On a 17 mm shaft, a drive wheel has to stand 39 mm from a 6003 bearing. A 1 mm shim ring, 17 × 24, lies against the wheel's hub; fill the other 38 mm.

The bearing's inner ring is 22.8 mm across at its face and turns with the shaft. Its outer ring sits in an arm that rocks by 15°, flush with the bearing, and must not be touched.

The row is clamped by an M16 nut tightened to 32 N m, about 10 kN. The wheel carries a rim that runs 0.25 mm from a locking shoe. Fitters pick the shim ring to set that gap, so your length needn't be exact, but the ends must be square. Greasy surroundings, some damp. One per machine, 300 a year.

A plain sleeve does it, and drawn tube already has the section: 22.23 mm outside with a 2.41 mm wall. The outside stays within the inner ring's 22.8 mm face, so the rocking arm runs free. The bore comes to 17.4 mm, which slides over the shaft without any boring.

The ring of metal is 150 mm², so 10 kN presses it with 67 MPa. That is well within mild steel.

The tube is faced to 38 mm on the lathe, which makes the ends square. Grinding would be wasted here, since the shim ring takes up the difference in length. Blackening is enough among greased parts.

The model, in CadQuery:

```python
"""Wheel spacer."""

import cadquery as cq

T25 = 25.4
TUBES = {8: (12.7, 2.11), 12: (15.88, 1.65), 15: (19.05, 1.83), 17: (22.23, 2.41), 18: (23.81, 2.77)}  # drawn tube for spacers, by the shaft: outside, wall
SHIM_RING_T = 1
CORD_SLOT_END = -66
HOOK_X = CORD_SLOT_END
HOUSING_X = (-20, 12)
WHEEL_X = HOOK_X + 19
SUPPORT_X = HOOK_X + HOUSING_X[0] - T25


def sleeve(inside, outside, length):
    return cq.Workplane("XY").circle(outside / 2).circle(inside / 2).extrude(length)


shaft_d = 17
length = WHEEL_X - SHIM_RING_T - SUPPORT_X - T25

outside, wall = TUBES[shaft_d]

result = sleeve(outside - 2 * wall, outside, length)
```
